- Purpose: the floor of a robot's electronics tower. It passes the tower's load to supports below.
- Datum: the tower's axis and this part's underside.
- Below: a central column, 12 mm across, with an M6 stud; three posts with M3 studs at 44 mm radius, at 30, 150 and 270 degrees. All end at the same height.
- Above: square circuit boards, 64 mm wide, on four M3 studded spacers in a 54 mm square. The first board lies 10 mm above this part.
- Around: three servos whose nearest faces are 50 mm from the axis.
- Load: 37 N downward in all, 30 N of it acting 61 mm off the axis.
- Dry indoor use. One piece a year.

The posts stand outside the boards' outline, so the plate is a 64 mm square with three arms. Each arm is 10 mm wide and ends 49 mm from the axis, just inside the servos. Everything lies in one plane, so it is laser-cut from 5052 aluminium sheet and tumbled to take off the burrs.

The arms set the thickness. The off-centre push puts 2 × 30 × 61 ÷ (3 × 44) = 28 N on the worst post. With a third of the 37 N added, that is 40 N. The longest arm stands 12 mm out from the square's edge, so it sees 480 N·mm. On 10 × 3 mm that is 32 MPa, far below the sheet's yield.

The holes are plain clearance holes: 6.2 mm for the column's stud and 3.4 mm for the posts and spacers. The nuts fit within the 10 mm under the first board.

The part in CadQuery (millimetres):

```python
"""Card deck."""

import math
import cadquery as cq

POST_R, POST_ANGLES, POST_EAR = 44, (30, 150, 270), 10  # three posts hand the stack's load to the chassis beside the servos
CARD = 64
CARD_HOLES = 54
PLATE_T = 3
CLEAR = {2: 2.4, 2.5: 2.9, 3: 3.4, 6: 6.2, 8: 8.4}


def polar(r, angle):
    return r * math.cos(math.radians(angle)), r * math.sin(math.radians(angle))


POSTS = [polar(POST_R, a) for a in POST_ANGLES]
CARD_CORNERS = [(x * CARD_HOLES / 2, y * CARD_HOLES / 2) for x in (-1, 1) for y in (-1, 1)]

deck = (
    cq.Workplane("XY")
    .box(CARD, CARD, PLATE_T, centered=(True, True, False))
    .edges("|Z")
    .fillet(5)
)
for (x, y), angle in zip(POSTS, POST_ANGLES):
    ear = (
        cq.Workplane("XY")
        .center(x / 2, y / 2)
        .slot2D(POST_R + POST_EAR, POST_EAR, angle)
        .extrude(PLATE_T)
    )
    deck = deck.union(ear)

deck = (
    deck.faces(">Z")
    .workplane(origin=(0, 0, 0))
    .hole(CLEAR[6])
    .pushPoints(CARD_CORNERS + POSTS)
    .hole(CLEAR[3])
)

result = deck
```
